- Holds a camera on top of a robot's mast. A separate hood slides over it from the front.
- Datum: centre of the mast's top; x forward, z up.
- Mast: 80 mm square, with M8 threads at x, y = ±31. A cable comes up through its middle.
- Camera: 82 long, 44 wide and 44 high, 0.26 kg, its centre line at z = 56. Its back, at x = -40, has M4 threads at z = 44 and 68.
- A plug 16 mm thick hangs from the camera at x = 0, down into the mast.
- Hood: screwed from behind with 3.5 mm tapping screws at y = ±33, z = 28 and 76.
- The mast turns at up to 210°/s, 0.34 m from its axis.
- The camera must come out without taking the head off the mast.
- Dusty docks, knocks from cartons. 120 a year.

The loads are tiny: 2.6 N of camera weight and about 1.2 N as the mast turns. Access decides the shape, so the head is only a floor and a rear wall, and everything else comes away with the hood.

The floor is 88 mm square and 6 mm thick, with four 9 mm holes for the mast's screws and a 30 mm hole that lets the plug pass. The rear wall is 4 mm thick and takes the screws of camera and hood from outside.

Two ribs, 28 mm high, carry the camera at its height while its screws go in. They are 22 mm long and end 10 mm short of the plug.

At 120 a year a mould wouldn't pay, so the head is laser-sintered in PA12, which is tough enough for a knock. Its outline stands 4 mm proud of the mast all round, with rounded corners and a chamfer below.

The model, in build123d:

```python
"""Mast head. Floor and rear wall, with two ribs that the camera lies on."""

from build123d import *

TOP = Plane.XY
END = Plane.YZ
CENTRE = [(0, 0)]


def grid(us, vs):
    return [(u, v) for u in us for v in vs]


def both(half, middle=0):
    return middle - half, middle + half


CLEAR = {2.5: 2.9, 3: 3.4, 4: 4.5, 5: 5.5, 6: 6.6, 8: 9, 10: 11, 12: 13.5, 16: 18}
MAST = 80
MAST_HEAD = 88
MAST_PORTS = grid(both(31), both(31))
CABLE_BUSH = (30, 11)
HOLE_TABLE = []  # every hole of the part: kind, places, sizes


def on(plane, points, height=0):
    """Places on a face that looks along the plane's normal."""
    return [plane.location * Pos(u, v, height) for u, v in points]


def under(plane, points, height=0):
    """Places on a face that looks the other way."""
    return [place * Rot(180, 0, 0) for place in on(plane, points, height)]


def corners(profile):
    """The corners (radius, z) of a turned profile that is given as (diameter, z) or (diameter, z, chamfer)."""
    points, out = [Vector(p[0] / 2, p[1]) for p in profile], []
    for k, (given, point) in enumerate(zip(profile, points)):
        near = (points[k - 1], points[(k + 1) % len(points)])
        out += [point + (other - point).normalized() * given[2] for other in near] if len(given) > 2 else [point]
    return [(round(p.X, 4), round(p.Y, 4)) for p in out]


def shape(points, plane=TOP, radius=0):
    """A sketch through the points, its corners rounded."""
    with BuildSketch(plane) as sketch:
        area = sum(a[0] * b[1] - a[1] * b[0] for a, b in zip(points, [*points[1:], points[0]]))
        Polygon(*(points if area > 0 else points[::-1]), align=None)
        if radius:
            fillet(sketch.vertices(), radius)
    return sketch.sketch


def oblong(us, vs, plane=TOP, radius=0):
    return shape([(us[0], vs[0]), (us[1], vs[0]), (us[1], vs[1]), (us[0], vs[1])], plane, radius)


def half_section(profile, radius=0):
    """The sketch that a turned profile is revolved from; radius rounds the corners that lie off the axis."""
    with BuildSketch(Plane.XZ) as sketch:
        add(shape(corners(profile)))
        if radius:
            fillet([v for v in sketch.vertices() if v.X > 0], radius)
    return sketch.sketch


def sink(kind, places, profile, **sizes):
    """Cuts a round profile into the piece at each place."""
    HOLE_TABLE.append(dict(kind=kind, places=places, **sizes))
    tool = Solid.revolve(half_section(profile).face(), 360, Axis.Z)
    with Locations(*places):
        add(tool, mode=Mode.SUBTRACT)


def drilled(places, d, depth, kind="drill"):
    """Through holes, noted in HOLE_TABLE by their kind."""
    sink(kind, places, [(0, 0), (d, 0), (d, -depth), (0, -depth)], d=d, depth=depth, through=True)


def faced(sketch, stock=12):
    """Cuts away what stands over the sketch."""
    extrude(sketch, amount=stock, mode=Mode.SUBTRACT)


def edges_at(part, plane, height):
    """The edges that lie at one height over a plane."""
    return [e for e in part.edges() if all(abs(plane.to_local_coords(e @ t).Z - height) < 1e-3 for t in (0, 0.3, 0.7))]


MAST_CABLE = CABLE_BUSH[0]
CAMERA, HEAD_FLOOR, HEAD_HALF, HEAD_WALL = (82, 44, 44), 6, MAST / 2 + 4, 4
CAMERA_UP = 56
CAMERA_HOLES, CAMERA_HOOD_HOLES = grid((0,), both(12, CAMERA_UP)), grid(both(33), (28, 76))
CAMERA_UNDER = CAMERA_UP - CAMERA[2] / 2


def head_form():
    with BuildPart() as form:
        extrude(oblong(both(HEAD_HALF), both(HEAD_HALF), radius=7), amount=MAST_HEAD)
        fillet(edges_at(form, TOP, MAST_HEAD), 3)
        chamfer(edges_at(form, TOP, 0), 3)
    return form.part


def hood_plan(gap):
    return oblong((-MAST / 2, MAST), both(MAST), TOP.offset(HEAD_FLOOR + gap))


with BuildPart() as head:
    add(head_form())
    faced(hood_plan(0), MAST_HEAD)
    for y in both(CAMERA[1] / 2 - 5):
        extrude(oblong((-MAST / 2, -18), both(HEAD_WALL / 2, y), TOP.offset(HEAD_FLOOR)), amount=CAMERA_UNDER - HEAD_FLOOR)
    drilled(on(TOP, MAST_PORTS, HEAD_FLOOR), CLEAR[8], HEAD_FLOOR)
    drilled(on(TOP, CENTRE, HEAD_FLOOR), MAST_CABLE, HEAD_FLOOR)
    drilled(under(END, CAMERA_HOLES, -HEAD_HALF), CLEAR[4], HEAD_WALL)
    drilled(under(END, CAMERA_HOOD_HOLES, -HEAD_HALF), 3.9, HEAD_WALL)

result = head.part
```
